Design the barrel of a 63 mm bore air cylinder; we need 600 a year. A piston runs in it at 3 m/s, and magnetic switches strapped outside must sense the piston's magnet.

Datum: either end face. Both ends are alike, 274 mm apart, and a cover's shoulder bears on each. From the datum inward, each cover has:
- a plain land of 66.2 mm, 0 to 1 mm;
- an O-ring of 1.5 mm cord on a 63.9 mm groove, 1 to 3.5 mm;
- an M66 x 1.5 male thread, 3.5 to 13 mm;
- a spacer of 62.6 mm, 13 to 20 mm.

The piston's seal and wear ring stay at least 26 mm from each end. The piston goes in through one end, its relaxed seal measuring 64.2 mm.

Pressure peaks at 3.3 MPa and pulls each cover with 11.4 kN. Covers are tightened to 160 to 230 N m. Keep the outside under 76 mm.

The switches need a non-magnetic wall, and the piston needs a hard, smooth bore. Drawn 6063-T6 tube, 69.85 mm outside, is turned at the ends, honed to 63 mm and hard anodised.

From each face inward:
- A 30 degree mouth opens to 67.1 mm, wider than the fitted O-ring at 66.9 mm, so the ring isn't cut.
- The O-ring's seat is 66.3 mm. That leaves 1.2 mm for the 1.5 mm cord, a squeeze of 20%.
- The M66 x 1.5 thread runs from 3.6 to 14 mm. Its crests stand at 64.6 mm and clear the 64.2 mm piston seal.
- A relief to 17 mm lets the threading tool run out. A 20 degree cone then leads the seal into the bore and ends 21.5 mm in, before the piston's working range.

Where pressure acts, the wall is thinnest at the relief, 1.78 mm. Hoop stress there is 3.3 x 33.15 / 1.775 = 62 MPa, well under the alloy's yield of about 170 MPa.

The part in build123d (millimetres):

```python
"""Tube."""

from math import radians, tan
from build123d import *

BORE = 63
SMALL_LEAD = 0.3
SEAL_LEAD_ANGLE = 20
TUBE_D = 69.85
TUBE_L = 274
TUBE_THREAD = 66
TUBE_MOUTH_D, TUBE_MOUTH_L = 66.3, 3.6  # seat of the tube gasket
TUBE_LIP_D, TUBE_LIP_ANGLE = 67.1, 30  # lead-in, wider than the fitted gasket
TUBE_THREAD_END, TUBE_RELIEF_END = 14, 17


def half_section(*corners):
    """The sketch of a body of revolution about z, from its corners as (diameter, z)."""
    with BuildSketch(Plane.XZ) as section:
        with BuildLine():
            Polyline([(d / 2, z) for d, z in corners], close=True)
        make_face()
    return section.sketch


def band(inner, outer, start, width):
    """The half section of a plain ring or groove."""
    return half_section((inner, start), (outer, start), (outer, start + width), (inner, start + width))


def taper_length(large, small, angle):
    """Length of a cone between two diameters, at that angle to its axis."""
    return (large - small) / 2 / tan(radians(angle))


with BuildPart() as tube:
    revolve(band(BORE, TUBE_D, 0, TUBE_L), Axis.Z)
    chamfer(tube.edges().filter_by(GeomType.CIRCLE).group_by(SortBy.RADIUS)[-1], SMALL_LEAD)
    # Each end: gasket seat, thread, relief and the lead-in for the piston seal
    end = revolve(half_section(
        (0, 0), (TUBE_LIP_D, 0), (TUBE_MOUTH_D, taper_length(TUBE_LIP_D, TUBE_MOUTH_D, TUBE_LIP_ANGLE)), (TUBE_MOUTH_D, TUBE_MOUTH_L),
        (TUBE_THREAD, TUBE_MOUTH_L), (TUBE_THREAD, TUBE_THREAD_END), (TUBE_MOUTH_D, TUBE_THREAD_END), (TUBE_MOUTH_D, TUBE_RELIEF_END),
        (BORE, TUBE_RELIEF_END + taper_length(TUBE_MOUTH_D, BORE, SEAL_LEAD_ANGLE)), (0, TUBE_RELIEF_END)), Axis.Z, mode=Mode.SUBTRACT)
    mirror(end, Plane.XY.offset(TUBE_L / 2), mode=Mode.SUBTRACT)

result = tube.part
```
